- Extends the rear upright of a welding cart upward, to give hoses and light leads a tie point above the cable hook.
- Datum: the deck's top, on the upright's centre line.
- The upright is a 3 mm steel sheet whose flat front is 260 mm wide and ends at 755 mm. The joint is permanent, on that front; the rear stays free for the hook.
- A slot in the upright, 9 × 20 mm and upright, centred at 737 mm, must stay open.
- Straps up to 8 mm thick and 50 mm wide pass through near the top, between 780 and 850 mm.
- Pull on a strap: 100 N, forward or back.
- People pass close by, so no sharp top corners.
- 200 a year.

A flat plate is enough for a 100 N pull, so this is one laser-cut blank of 3 mm S235 without a bend. It laps the upright's front from 712 to 755 mm. That 43 mm lap gives two weld lines: its own lower edge in front, and the upright's top edge behind.

Above the lap it narrows at 45° from 260 to 76 mm, as only the middle is needed there, and the top corners have a 12 mm radius. The strap slot is 9 × 55 mm, upright, centred at 815 mm. The lower slot repeats the upright's own, so that it stays open.

A pull at the slot's top end is 87 mm above the upright's edge: 8.7 N·m. Over 260 × 3² / 6 = 390 mm³ that is 22 MPa.

The part in FreeCAD (millimetres):

```python
"""Upright head."""

import FreeCAD as App
import Part
from FreeCAD import Vector

DECK_Z = 143
UPRIGHT_T = 3
UPRIGHT_W = 272
UPRIGHT_TOP_W = 76
UPRIGHT_SEAM_Z = 855
UPRIGHT_SHOULDER_Z = 898
UPRIGHT_TOP_Z = 990
UPRIGHT_SLOTS = ((-116, 740, 38), (116, 740, 38), (-47, 732, 22), (47, 732, 22), (-47, 673, 24), (47, 673, 24), (0, 958, 55), (0, 880, 20))


def slab(wire, height):
    return Part.Face(wire).extrude(Vector(0, 0, height))


def upright_slots():
    slots = []
    r = 9 / 2
    for x, z, length in UPRIGHT_SLOTS:
        y0 = z - DECK_Z - length / 2 + r
        y1 = z - DECK_Z + length / 2 - r
        wire = Part.Wire([
            Part.LineSegment(Vector(x + r, y0, 0), Vector(x + r, y1, 0)).toShape(),
            Part.Arc(Vector(x + r, y1, 0), Vector(x, y1 + r, 0), Vector(x - r, y1, 0)).toShape(),
            Part.LineSegment(Vector(x - r, y1, 0), Vector(x - r, y0, 0)).toShape(),
            Part.Arc(Vector(x - r, y0, 0), Vector(x, y0 - r, 0), Vector(x + r, y0, 0)).toShape(),
        ])
        slots.append(slab(wire, UPRIGHT_T))
    return slots


def make_upright_head():
    """Lapped on the upright's front."""
    wide = UPRIGHT_W / 2 - 2 * UPRIGHT_T
    top = UPRIGHT_TOP_Z - DECK_Z
    half = [(wide, UPRIGHT_SEAM_Z - DECK_Z), (wide, UPRIGHT_SHOULDER_Z - DECK_Z), (UPRIGHT_TOP_W / 2, top)]
    points = [Vector(x, y, 0) for x, y in half + [(-x, y) for x, y in half[::-1]]]
    head = slab(Part.makePolygon(points + points[:1]), UPRIGHT_T)
    # the two top corners, through the thickness
    corners = [
        e for e in head.Edges
        if abs(e.CenterOfMass.y - top) < 1e-3 and abs(e.CenterOfMass.z - UPRIGHT_T / 2) < 1e-3
    ]
    head = head.makeFillet(12, corners)
    return head.cut(upright_slots())


result = make_upright_head()
Part.show(result)
```
